Fifteen cables and hoses, a bundle 43 mm across, rise through the middle of a robot's first reducer and must be kept out of its grease. Heights are from the reducer's seat, upward positive. The reducer's output turns ±165° and carries the tube; its bore is 80 mm up to 40, and 112 above. Below, a lip seal for a 75 mm shaft stands in the base from −50 to −40. Above, the turret turns with the tube and has an 80 mm bore from 167 to 196, which must be grease-tight as well. Between 40 and 165 a hollow gear with an 86 mm bore spins round the tube at 750 rpm. The upper mouth holds a 55 × 72 × 9 bearing, in which the cables' grommet can swivel. The tube carries no load but friction. Quantity: 300 a year.

The brief asks for a long thin sleeve with exact ends and a plain middle. Bright drawn C45 tube, 84 mm outside and 68 inside, serves as it comes over the middle and leaves 1 mm all round to the spinning gear. Only the ends are turned.

The lower end is 75 mm, the seal's size, so it passes the reducer's bore freely. Above it a seat of 80.05 mm, 30 long, is pressed into the 80 mm bore until the 84 mm body meets the step at 40. That fixes the height with no further part.

The upper end is 79.96 mm and slides into the turret, with a groove for a 3 mm O-ring. Its mouth is bored to 71.99 mm, 9 deep, for the swivel bearing. Save at the foot's tip, the thinnest wall is 3.5 mm, at the seal track and under the O-ring.

Press seat, seal track and bearing seat are ground; a turned track would wear the seal's lip.

The foot enters the seal from above as the reducer is lowered onto the base. A plain 0.8 mm chamfer would leave its end 73.4 mm across, which can fold or cut the lip and let grease out. So the foot has a smooth, polished taper from 75 to 70.5 mm over its last 6 mm, which ends 2 mm below the seal. That leaves 1.25 mm of wall at the tip, so the inner edge there is broken by only 0.3 mm.

The part in OpenSCAD (millimetres):

```openscad
// Axis 1 cable tube.

$fn = 180;
eps = 0.01;

SLIP = 0.04;  // a turned pilot is so much under its bore
GRIP = 0.01;  // the bearing's seat is so much under its outer ring, which is pressed in
PRESS = 0.05;  // a cable tube is so much over its bore

AXIS_1 = 200;  // the reducer's seat, 200 above the base's foot; the finished tube's heights count from this seat
STAGE_1_BEARING = [100, 125, 13];
SEAL_BOSS = [60, 142];
SEAL_1 = [75, 95, 10];
DOME_TOP = 396;
GEAR_ROOF = 352;
TUBE_1 = [80, 84, 68];
TUBE_1_SHOULDER = GEAR_ROOF + STAGE_1_BEARING[2];

TUBE_1_START = SEAL_BOSS[1] - AXIS_1;
TUBE_1_STEP = 40;
TUBE_1_TIP = [70.5, 6, 0.3];  // the foot's taper, polished, so that it opens the seal's lip and doesn't cut it
TUBE_1_TOP = TUBE_1_SHOULDER - AXIS_1;
TUBE_1_RING = TUBE_1_TOP + 8;  // its O-ring in the turret
TUBE_1_END = DOME_TOP + 6 - AXIS_1;  // its foot runs in the seal of the base
SWIVEL = [55, 72, 9];  // 61811 in that tube's mouth: the grommet turns in it with the leads, so that they twist from the clamp in the base to that on the turret
EDGE = 0.8;  // chamfer of every standing corner

// The closed outline (radius, height) of the tube's wall.
module half_section() {
    foot = SEAL_1[0] / 2;
    fit = (TUBE_1[0] + PRESS) / 2;
    body = TUBE_1[1] / 2;
    pilot = (TUBE_1[0] - SLIP) / 2;
    bore = TUBE_1[2] / 2;
    seat = (SWIVEL[1] - GRIP) / 2;
    seat_floor = TUBE_1_END - SWIVEL[2];

    polygon([
        // outside, upwards
        [TUBE_1_TIP[0] / 2, TUBE_1_START],
        [foot, TUBE_1_START + TUBE_1_TIP[1]],
        [foot, TUBE_1_STEP - 30],
        [fit - EDGE, TUBE_1_STEP - 30],
        [fit, TUBE_1_STEP - 30 + EDGE],
        [fit, TUBE_1_STEP],
        [body - EDGE, TUBE_1_STEP],
        [body, TUBE_1_STEP + EDGE],
        [body, TUBE_1_TOP - EDGE],
        [body - EDGE, TUBE_1_TOP],
        [pilot, TUBE_1_TOP],
        [pilot, TUBE_1_END - EDGE],
        [pilot - EDGE, TUBE_1_END],
        // inside, downwards
        [seat + EDGE, TUBE_1_END],
        [seat, TUBE_1_END - EDGE],
        [seat, seat_floor],
        [bore + EDGE, seat_floor],
        [bore, seat_floor - EDGE],
        [bore, TUBE_1_START + TUBE_1_TIP[2]],
        [bore + TUBE_1_TIP[2], TUBE_1_START]
    ]);
}

// The O-ring's groove, 4 wide.
module groove() {
    root = (TUBE_1[0] - 5) / 2;
    translate([root, TUBE_1_RING - 2])
        square([TUBE_1[0] / 2 - root + eps, 4]);
}

rotate_extrude()
    difference() {
        half_section();
        groove();
    }
```
